For the air cylinder of a valve drive, this piston runs in a 40 mm aluminium bore on up to 0.6 MPa, with a stroke of 67 mm, a million cycles and up to 117 °C. Above the bore's floor, a bronze gland 24 mm across stands 5 mm high; the bore ends at 80 mm, and a recess 38 mm wide continues to a ceiling at 85.5 mm, with a 15.5 mm well, 5 mm deep, on the axis. The piston carries a rubber stop ring of 26 mm outside, 13 mm inside and 2 mm thickness at each end, to land on gland and ceiling, and pulls a 12 mm rod that has an M6 thread in its end; 600 pistons a year.

Height is scarce: gland and ceiling are 80.5 mm apart, and the stroke takes 67 mm. That leaves 13.5 mm over both stop rings, so the piston has to nest with what it meets.

A 25 mm cup underneath drops over the 24 mm gland, and a 26 mm hub on top enters the recess. The stop rings snap in without glue: the lower one behind the cup's rim, which is 1 mm smaller than the ring, and the upper one over a 14.5 mm barb that enters the well.

It is turned from 6061-T6, 39.7 mm across. Aluminium would score the bore, so a guide band in a 2.65 mm groove keeps the two apart. The other groove is 2.5 mm deep to the bore and squeezes a 3 mm O-ring by 17%.

The rod sits in a 12 mm bore, 3 mm deep, which centres it. Its screw clamps through 6.5 mm of metal.

CAD program (CadQuery, mm):

```python
"""Piston."""

import cadquery as cq

BORE_D = 40
PISTON_H, HUB_D, HUB_H, CUP_D, CUP_H, ROD_SEAT_H = 11, 26, 15.5, 25, 6, 9
BUMPER_D, BUMPER_BORE, BUMPER_T, BARB_D, BARB_H, HEAD_WELL_D = 26, 13, 2, 14.5, HUB_H + 3, 10.5  # one bumper snaps over the piston's barb, one into its cup
ROD_D = 12
CLEAR = {3: 3.4, 4: 4.5, 5: 5.5, 6: 6.6, 8: 9}

outside = [(BORE_D - 0.3, PISTON_H), (HUB_D, HUB_H), (BARB_D, BARB_H)]
inside = [(CUP_D, CUP_H), (ROD_D, ROD_SEAT_H), (CLEAR[6], HUB_H), (HEAD_WELL_D, BARB_H)]
grooves = [(35, 1.5, 4), (37, 7, 2.65), (BUMPER_BORE, HUB_H, BUMPER_T)]
inner_grooves = [(BUMPER_D + 0.6, CUP_H - BUMPER_T, BUMPER_T)]


def stack(steps):
    """Discs on top of each other, each given by its diameter and the height of its top."""
    body = cq.Workplane("XY")
    bottom = 0
    for d, top in steps:
        body = body.union(cq.Workplane("XY", origin=(0, 0, bottom)).circle(d / 2).extrude(top - bottom))
        bottom = top
    return body


part = stack(outside).cut(stack(inside))
for root, z, width in grooves:
    part = part.cut(cq.Workplane("XY", origin=(0, 0, z)).circle(root).circle(root / 2).extrude(width))
for root, z, width in inner_grooves:
    part = part.cut(cq.Workplane("XY", origin=(0, 0, z)).circle(root / 2).extrude(width))

result = part
```
